Sixteen stainless M5 screws hold a gearbox to an aluminium bracket. They pass right through it and need something to screw into on the far side, where an arm swings close by. Please design that.

All sizes are from the bracket's far face and the gearbox's axis. The screws lie on a 109 mm circle, equally spaced, and their ends stand 5.4 mm out of the face. Each is tightened to 5 kN. The gearbox's 90 mm pilot stands out 3 mm. The arm sweeps past 7.2 mm from the face and must not touch. A 6 mm gauge pin passes at 68 mm from the axis. The screws are undone when a gearbox is changed, so the threads must last. Damp cleaning; 450 a year.

Sixteen loose nuts would each need holding behind the arm, so one ring carries all the threads. It is laser-cut from 304 sheet, then drilled and tapped in a jig. Threads in 304 wear less than threads in aluminium, but stainless screws can gall and seize in them when dry. So the screws get anti-seize paste each time they are fitted, and the torque for 5 kN is set for pasted threads.

Thickness is settled by the arm: 6 mm covers the screw ends with 0.6 mm to spare and leaves 1.2 mm of air. Over 5.4 mm of thread, with three quarters of the cylinder counted, 5 kN gives a shear of about 80 MPa.

The bore is 92 mm, which clears the pilot by 1 mm all round. The outside is 122 mm: 4 mm of metal stays outside each thread, and the gauge pin passes with 4 mm to spare. Both edges on the arm's side have a 1 mm chamfer.

The part in FreeCAD (millimetres):

```python
"""Thread ring."""

import math
import FreeCAD as App
import Part
from FreeCAD import Vector

RING_D, RING_BORE, RING_T, RING_EDGE = 122, 92, 6, 1
GEAR_CIRCLE = 109
GEAR_SCREWS = 16
GEAR_M = 5


def turned(x, y, angle):
    c, s = math.cos(math.radians(angle)), math.sin(math.radians(angle))
    return x * c - y * s, x * s + y * c


def circle_of(diameter, angles):
    return [turned(diameter / 2, 0, a) for a in angles]


def ring(bore, outer, z0, z1):
    base = Vector(0, 0, z0)
    return Part.makeCylinder(outer / 2, z1 - z0, base).cut(Part.makeCylinder(bore / 2, z1 - z0, base))


GEAR_SCREWS_AT = circle_of(GEAR_CIRCLE, [(k + 0.5) * 360 / GEAR_SCREWS for k in range(GEAR_SCREWS)])

thread_ring = ring(RING_BORE, RING_D, 0, RING_T)
top_edges = [e for e in thread_ring.Edges if abs(e.CenterOfMass.z - RING_T) < 1e-4]
thread_ring = thread_ring.makeChamfer(RING_EDGE, top_edges)
holes = [Part.makeCylinder(GEAR_M / 2, RING_T + 2, Vector(x, y, -1)) for x, y in GEAR_SCREWS_AT]
thread_ring = thread_ring.cut(holes)

result = thread_ring
Part.show(result)
```
